Needed: the door of a sealed electronics case in the round tail of an outdoor robot, 30 a year.

The datum is the centre of the case front, on the plane where the door seats.
- Case front: 260 x 270 mm, with a 15 mm wide gasket round the edge.
- Eight M4 threads: at the corners, 122.5 mm across and 127.5 mm up or down, and midway along each side.
- A safety controller, 90 mm wide and 100 mm high, centred 35 mm above the datum, stands 28 mm out past the seating plane.
- A hood with 2 mm steel walls, 110 x 140 mm outside, covers the controller from outside, on the same centre.
- The robot's cover curves round the case at a 256 mm inside radius, about a vertical axis 205 mm behind the seating plane.
- A membrane vent with an M12 thread is needed.
- IP65.

One unit stands 28 mm proud of the case. Moving the whole door out to clear it doesn't work: at its edges, 130 mm from the middle, the curved cover leaves only about 15 mm. So the door stays flat and has a window where the controller comes through.

The door is 2 mm S235, laser-cut to 260 x 270 mm, the same steel as the hood that is welded to it. The window is 106 x 136 mm, exactly the inside of the hood, so the hood's walls stand fully on the sheet and can be welded all round.

The eight screw holes are 4.5 mm and pull the edge down evenly on the gasket. The vent goes in a 12.3 mm hole, 90 mm below the centre, on the plain sheet under the window. The door is powder coated once the hood is on, which covers the welds.

The part in FreeCAD (millimetres):

```python
"""Case door."""

import FreeCAD as App
import Part
from FreeCAD import Vector

CASE_W = 260
CASE_H = 270
CASE_T = 2
FRAME_W = 15
DOOR_SCREWS = [(i * (CASE_W - FRAME_W) / 2, j * (CASE_H - FRAME_W) / 2) for i in (-1, 0, 1) for j in (-1, 0, 1) if i or j]
DIN_AT = (29.5, 35)
SAFETY_AT = (0, DIN_AT[1])
HOOD = (110, 140, 33)  # on the door, over the safety controller
VENT_AT, VENT_D = (0, -90), 12  # on the door
CLEAR = {3: 3.4, 4: 4.5, 5: 5.5, 6: 6.6, 8: 9, 10: 11}  # ISO 273 clearance holes


def rounded_plate(width, height, radius, at=(0, 0)):
    plate = Part.makeBox(width, height, CASE_T, Vector(at[0] - width / 2, at[1] - height / 2, 0))
    corners = [e for e in plate.Edges if e.BoundBox.ZLength > CASE_T / 2]
    return plate.makeFillet(radius, corners)


def door_blank(hole):
    screws = [Part.makeCylinder(hole / 2, CASE_T, Vector(x, y, 0)) for x, y in DOOR_SCREWS]
    return rounded_plate(CASE_W, CASE_H, 2).cut(screws)


door = door_blank(CLEAR[4])
door = door.cut(Part.makeCylinder(VENT_D / 2 + 0.15, CASE_T, Vector(*VENT_AT, 0)))
door = door.cut(rounded_plate(HOOD[0] - 2 * CASE_T, HOOD[1] - 2 * CASE_T, 3, SAFETY_AT))

result = door
Part.show(result)
```
